Sludge is taken out of our water tank through a round opening in its side. The opening has a bolted cover, and we need the gasket between them.

The tank's flange is flat, Ø510 outside with a Ø400 bore. Six M10 studs stand in it on a Ø470 circle. The cover's rim is flat from Ø396 to Ø510. Cap nuts draw it up until 2.7 mm remain between rim and flange.

Water stands 765 mm above the lowest point of the bore, which makes 0.075 bar. It is below 40 °C and holds 2 % rust inhibitor. The cover comes off whenever the tank is cleaned, and must seal again without paste. Plan for 20 pieces a year, one for each machine.

The pressure is only 0.075 bar, but the six studs are 235 mm apart. The gasket must therefore be soft enough to seal between them under little force. I use closed-cell EPDM foam, which doesn't soak up water.

It is 4 mm thick. When the cover is drawn up to 2.7 mm, the foam is squeezed by a third, and that takes up small unevenness of flange and rim.

The ring has the flange's own outline, Ø510 outside and Ø400 inside, so it is 55 mm wide and leaves no ledge in the opening for sludge. Six Ø11 holes on the Ø470 circle pass over the M10 studs, which hold the gasket in place while the cover is put on. From each hole 29.5 mm of foam remain toward the water.

The ring is cut by laser from sheet, as 20 a year don't pay for a mould.

CAD program (build123d, mm):

```python
"""Cleanout gasket."""

import math
from build123d import *

COVER_D = 510
COVER_PCD = 470
COVER_HOLE = 400
CUT = Mode.SUBTRACT
HERE = Location()


def ring(circle, count, start=0, z=0):
    return [Rot(0, 0, start + k * 360 / count) * Pos(circle / 2, 0, z) for k in range(count)]


def sketch(axis, corners, level=0):
    """A face square to the axis, from corners (u, v) or (u, v, radius): X has y, z; Y has x, z; Z has x, y."""
    points = [Vector({"X": (level, *c[:2]), "Y": (c[0], level, c[1]), "Z": (*c[:2], level)}[axis]) for c in corners]
    turns = []
    for k, (corner, p) in enumerate(zip(corners, points)):
        if len(corner) < 3 or not corner[2]:
            turns.append((p,))
            continue
        a, b = (points[k - 1] - p).normalized(), (points[(k + 1) % len(points)] - p).normalized()
        half = math.acos(a.dot(b)) / 2
        reach = corner[2] / math.tan(half)
        turns.append((p + a * reach, p + (a + b).normalized() * (corner[2] / math.sin(half) - corner[2]), p + b * reach))
    edges = []
    for before, turn in zip(turns[-1:] + turns, turns):
        if (turn[0] - before[-1]).length > 1e-5:
            edges.append(Edge.make_line(before[-1], turn[0]))
        if len(turn) == 3:
            edges.append(Edge.make_three_point_arc(*turn))
    return Face(Wire(edges))


def turned(profile, mode=Mode.ADD, at=HERE):
    """Revolves a closed profile of (radius, z) about the z of a place."""
    add(at * Solid.revolve(sketch("Y", profile), 360, Axis.Z), mode=mode)


def stepped(start, steps, bore=0, mode=Mode.ADD, at=HERE):
    """A shaft or sleeve from z = start through steps of (diameter, z at which it ends)."""
    profile, z = [(bore / 2, start)], start
    for d, end in steps:
        profile += [(d / 2, z), (d / 2, end)]
        z = end
    turned([*profile, (bore / 2, z)], mode, at)


def drill(places, d, depth, start=0):
    """Holes that run down the z of each place, from start to depth under it. A tapped hole has its thread's diameter."""
    bit = Solid.make_cylinder(d / 2, depth - start, Plane((0, 0, -depth)))
    add([place * bit for place in places], mode=CUT)


COVER_BOLTS = ring(COVER_PCD, 6, 30)

with BuildPart() as part:
    stepped(0, [(COVER_D, 4)], COVER_HOLE)
    drill(COVER_BOLTS, 11, 0, -4)

result = part.part
```
